On the right side of a small toy robot, three exposed gears carry the drive from chest to wheel. Design the plate behind them.

Datum is the wheel axle on the body's flat side: x to the rear, y up, z outward.

- Wheel shaft at (0, 0): 7 mm journal, with a flange 9 mm across and 1.2 mm thick, lying at z 0.1 to 1.3. Inward of the flange it also runs in the chassis, from z -6.5 to 0. It must not come out. The wheel can press with 12 N at z 17.
- Chest output at (2, 48): 7 mm journal, coming through the body. Both journals narrow outward by 0.5° a side.
- Idler at (-0.2, 24.05): 5.8 mm bore, hub from z 4.3 to 7.1, loaded with 9 N. It has to run on this plate.
- All three gears are 25.8 mm across, with teeth starting at z 4.5. Small fingers must not get behind the top one.
- The chest has 1.75 mm holes at (9.7, 42) and (-5.7, 42), the chassis at (3.8, 12.4) and (-7, -5).

Yearly need: 100,000.

Gears mesh well only if their centres hold, so one ABS moulding carries both bearings and the idler's stub. Injection moulding repeats those 24 mm distances in every piece.

The plate is 1.5 mm thick. Four tapping screws, two into the chest and two into the chassis, also tie the two bodies together. Bosses raise both shaft bores to z 4.1, because 1.5 mm of plate alone would let the shafts rock. A recess under the lower boss traps the shaft's flange with 0.1 mm of play on each face.

The idler turns on a 5.6 mm stub, 0.2 mm longer than the gear's hub. A washer-head screw in its end therefore keeps the gear on without clamping it.

A ring 26.8 mm across stands behind the top gear and ends 0.4 mm short of its teeth, which leaves no way in for a finger. The mould parts at the face that lies on the body. The foot of the idler's stub reaches 0.2 mm past the plate's front edge, so it starts at that face too, at z 0. If it started on top of the plate, at z 1.5, the overhang would be an undercut.

The part in build123d (millimetres):

```python
"""Right gear plate.

x and y are from the wheel axle, but z = 0 is the robot's middle: the plate is drawn for the left side and mirrored,
so the body's flat side is at z = -28 and outward is -z.
"""

import math
from functools import cache
from build123d import *

WALL = 1.5
RIB = 1.2
DRAFT = 0.7
PLAY = 0.1                      # a side, in moulded running fits
SCREW_PILOT = 1.75
SCREW_CLEAR = 2.5
HUB_SCREW_PILOT = 1.8
COARSE = 1
SIDE_TEETH = 24
JOURNAL_D = 7
FLANGE_D = 9
AXLE_FLANGE_T = 1.2             # trapped between chassis and gear plate
SIDE_HUB_Z = (32.3, 35.1)


def toward(start, distance, angle):
    return start[0] + distance * math.cos(math.radians(angle)), start[1] + distance * math.sin(math.radians(angle))


def bearing(start, end):
    return math.degrees(math.atan2(end[1] - start[1], end[0] - start[0]))


def between(a, from_a, b, from_b, side):
    """Where a gear stands that meshes with the gears at a and b."""
    span = math.dist(a, b)
    return toward(a, from_a, bearing(a, b) + side * math.degrees(math.acos((from_a ** 2 + span ** 2 - from_b ** 2) / (2 * from_a * span))))


def centres(module, *teeth):
    return module * sum(teeth) / 2


SIDE = 28                       # outer face of chest and chassis
ROOF = SIDE - WALL
OUTPUT = (2, 48)
AXLE_SEAT = SIDE + AXLE_FLANGE_T + 2 * PLAY
IDLER = between((0, 0), centres(COARSE, SIDE_TEETH, SIDE_TEETH) + 0.05, OUTPUT, centres(COARSE, SIDE_TEETH, SIDE_TEETH) + 0.05, 1)
IDLER_STUB_D = 5.6
GUARD_D, GUARD_Z = 26.8, 32.1
GEAR_PLATE = [(-10, -8, 3), (7, -8, 5), (9, 38, 2), (-3.6, 38, 2), (-3.6, 7, 3), (-10, 0, 3)]
PLATE_SCREWS_CHEST = [toward(OUTPUT, 9.8, a) for a in (-38, 218)]
PLATE_SCREWS_CHASSIS = [(3.8, 12.4), (-7, -5)]
CUT = Mode.SUBTRACT


def inset(corners, by):
    """The outline moved inward."""
    points = [Vector(c[:2]) for c in corners]
    way = math.copysign(1, sum(a.cross(b).Z for a, b in zip(points, points[1:] + points[:1])))
    moved = []
    for k, corner in enumerate(corners):
        a, b = (points[k] - points[k - 1]).normalized(), (points[(k + 1) % len(points)] - points[k]).normalized()
        p = points[k] + Vector(-a.Y - b.Y, a.X + b.X) * (way * by / (1 + a.dot(b)))
        r = corner[2] if len(corner) > 2 else 0
        moved.append((p.X, p.Y, r and max(r - math.copysign(1, way * a.cross(b).Z) * by, 0.2)))
    return moved


def sketch(corners, z=0, at=Plane.XY):
    """The outline as a face, with its corners rounded."""
    points, ends = [Vector(*c[:2], z) for c in corners], []
    for k, (corner, p) in enumerate(zip(corners, points)):
        a, b = points[k - 1] - p, points[(k + 1) % len(points)] - p
        if len(corner) < 3 or not corner[2]:
            ends.append([p])
            continue
        half = math.radians(a.get_angle(b)) / 2
        run = min(corner[2] / math.tan(half), 0.48 * a.length, 0.48 * b.length)
        a, b = a.normalized(), b.normalized()
        ends.append([p + a * run, p + (a + b).normalized() * (run * (1 - math.sin(half)) / math.cos(half)), p + b * run])
    edges = []
    for here, after in zip(ends, ends[1:] + ends[:1]):
        if len(here) > 1:
            edges.append(Edge.make_three_point_arc(*here))
        edges.append(Edge.make_line(here[-1], after[0]))
    return at.location * Face(Wire(edges))


def slope(z0, z1, draft=DRAFT):
    return abs(z1 - z0) * math.tan(math.radians(draft))


def blend(lower, z0, upper, z1, mode=Mode.ADD, at=Plane.XY):
    return loft([sketch(lower, z0, at), sketch(upper, z1, at)], ruled=True, mode=mode)


def pad(corners, z0, z1, draft=DRAFT, mode=Mode.ADD, at=Plane.XY):
    """An extrusion that narrows from z0 to z1."""
    if not draft:
        return extrude(sketch(corners, z0, at), z1 - z0, dir=at.z_dir, mode=mode)
    return blend(corners, z0, inset(corners, slope(z0, z1, draft)), z1, mode, at)


def rod(point, d, root, tip, draft=0, at=Plane.XY):
    """A round bar that is d across at its tip."""
    base = at.location * Pos(*point, root) * Rot(180 * (tip < root), 0, 0)
    return base * (Solid.make_cone(d / 2 + slope(root, tip, draft), d / 2, abs(tip - root)) if draft else Solid.make_cylinder(d / 2, abs(tip - root)))


def bosses(points, d, root, tip, draft=DRAFT, at=Plane.XY):
    add([rod(p, d, root, tip, draft, at) for p in points])


def holes(points, d, mouth, floor, draft=0, at=Plane.XY):
    add([rod(p, d, mouth, floor, draft, at) for p in points], mode=CUT)


def lead_in(points, d, mouth, way, size=0.3, at=Plane.XY):
    """A chamfer on the mouth of holes that run the given way along z."""
    holes(points, d - 0.2, mouth - 0.1 * way, mouth + (size + 0.1) * way, 45, at)


def pilots(points, mouth, floor, d=SCREW_PILOT, at=Plane.XY):
    """Tapered holes for tapping screws, with a lead-in."""
    holes(points, d - 2 * slope(mouth, floor, 0.6), mouth, floor, 0.6, at)
    lead_in(points, d, mouth, math.copysign(1, floor - mouth), at=at)


ORIGIN = [(0, 0)]


@cache
def make_left_gear_plate():
    top = SIDE + WALL
    with BuildPart() as plate:
        pad(GEAR_PLATE, SIDE, top)
        bosses([OUTPUT], GUARD_D, SIDE, GUARD_Z)
        holes([OUTPUT], GUARD_D - 2 * RIB, GUARD_Z, top, DRAFT)
        bosses([OUTPUT], JOURNAL_D + 3, top, GUARD_Z)
        bosses(ORIGIN, FLANGE_D + 2.8, top, GUARD_Z)
        holes(ORIGIN, FLANGE_D + 0.4, SIDE, AXLE_SEAT, DRAFT)
        for point, flange in ((OUTPUT, ROOF), ((0, 0), AXLE_SEAT)):             # each bore follows its journal's draft
            holes([point], JOURNAL_D + 2 * PLAY - 2 * slope(flange, GUARD_Z, 0.5), SIDE, GUARD_Z, 0.5)
            lead_in([point], JOURNAL_D + 2 * PLAY, max(flange, SIDE), 1, 0.4)
        bosses([IDLER], IDLER_STUB_D + 1.6, SIDE, SIDE_HUB_Z[0] - PLAY)         # reaches past the plate's edge, so it starts at the parting
        bosses([IDLER], IDLER_STUB_D, top, SIDE_HUB_Z[1] + PLAY, 0)
        pilots([IDLER], SIDE_HUB_Z[1] + PLAY, SIDE, HUB_SCREW_PILOT)
        holes(PLATE_SCREWS_CHEST + PLATE_SCREWS_CHASSIS, SCREW_CLEAR, SIDE, top)
    return plate.part


piece = make_left_gear_plate()

with BuildPart() as other:
    add(piece)
    mirror(about=Plane.XY, mode=Mode.REPLACE)

result = other.part
```
